We need the top closure of a washable oil mist filter, 300 a year.

Take the upper end of its core as datum. The core is a rolled tube, 215 mm outside and 210 inside, and must bear on metal. Round it stands a pleated metal pack, 250 mm across, ending 1 mm below the datum, give or take 1 mm. Every pleat end must be closed gas-tight.

An M24 tie rod comes up the axis from inside. The fitter can't see it and may lower the cap 8 mm aside, but the cap must still find it. The rod's nut presses from above with 6 kN through a rubber-faced washer of 44 mm, which must seal. With 4.1 bar on the outside, the total is 26 kN, carried by the core.

Stay within 290 mm across and 30 mm above the datum. Expect hot oil, alkaline washing and up to 200 °C. Our lathe has no face-grooving tool.

The cap must carry 26 kN to the core and close uneven pleat ends. I use 304L for the washing, and epoxy potting for the ends.

A milled cup, 208 to 253 mm across and 7 deep, takes core and pleats. It leaves the rolled core 1 mm of play a side and the pack 1.5 mm of resin outside. The core stands on the cup's 3.5 mm floor.

Inside the core the cap is 14.5 mm thick. Stress peaks at the bore, at an estimated 115 MPa against a yield of about 120 at 200 °C, so it can't be thinner and needs a pressure test.

The bore is 28 mm, countersunk 9 mm on the inside to 46, which catches the rod from 11 mm aside. A recess 4 mm deep has a flat floor for the washer.

The blank is laser-cut and turned on both sides. The cup is milled, since the lathe can't groove a face, with R0.5 in its floor.

CAD program (FreeCAD, mm):

```python
"""End cap, drawn upside down: z = 0 is its upper face, z runs down, and the core's upper end bears at z = CAP_FLOOR."""

import FreeCAD as App
import Part
from FreeCAD import Vector

CORE_D, CORE_T = 215, 2.5  # rolled and seam-welded
LEAD_IN = 1  # chamfer on the spigot that enters the core
POCKET_D = 253
POCKET_DEPTH = 7
CORE_PLAY = 1  # a side, between the rolled core and the cup's inner wall
CAP_D, CAP_T, ROD_HOLE_D = 260, 10.5, 28  # the hole clears an M24 tie rod (ISO 273 coarse)
CAP_H, ROD_LEAD = 18.5, 9  # height over the spigot, and the countersink that finds the rod
RECESS_D, RECESS_FLOOR_D, RECESS_DEPTH = 203, 189, 4
EDGE = 0.5  # chamfer on the rim and on the bore's upper edge
FLOOR_R = 0.5
SPIGOT_D = CORE_D - 2 * (CORE_T + CORE_PLAY)
CAP_FLOOR = CAP_T - POCKET_DEPTH

section = [
    (ROD_HOLE_D / 2, RECESS_DEPTH + EDGE),
    (ROD_HOLE_D / 2 + EDGE, RECESS_DEPTH),
    (RECESS_FLOOR_D / 2, RECESS_DEPTH),
    (RECESS_D / 2, 0),
    (CAP_D / 2 - EDGE, 0),
    (CAP_D / 2, EDGE),
    (CAP_D / 2, CAP_T - EDGE),
    (CAP_D / 2 - EDGE, CAP_T),
    (POCKET_D / 2, CAP_T),
    (POCKET_D / 2, CAP_FLOOR),
    (SPIGOT_D / 2, CAP_FLOOR),
    (SPIGOT_D / 2, CAP_H - LEAD_IN),
    (SPIGOT_D / 2 - LEAD_IN, CAP_H),
    (ROD_HOLE_D / 2 + ROD_LEAD, CAP_H),
    (ROD_HOLE_D / 2, CAP_H - ROD_LEAD),
]
outline = Part.makePolygon([Vector(x, 0, z) for x, z in section + section[:1]])
cap = Part.Face(outline).revolve(Vector(0, 0, 0), Vector(0, 0, 1), 360)

# both corners of the groove's floor
floor_edges = [e for e in cap.Edges if abs(e.CenterOfMass.z - CAP_FLOOR) < 1e-4]
cap = cap.makeFillet(FLOOR_R, floor_edges)

result = cap
Part.show(result)
```
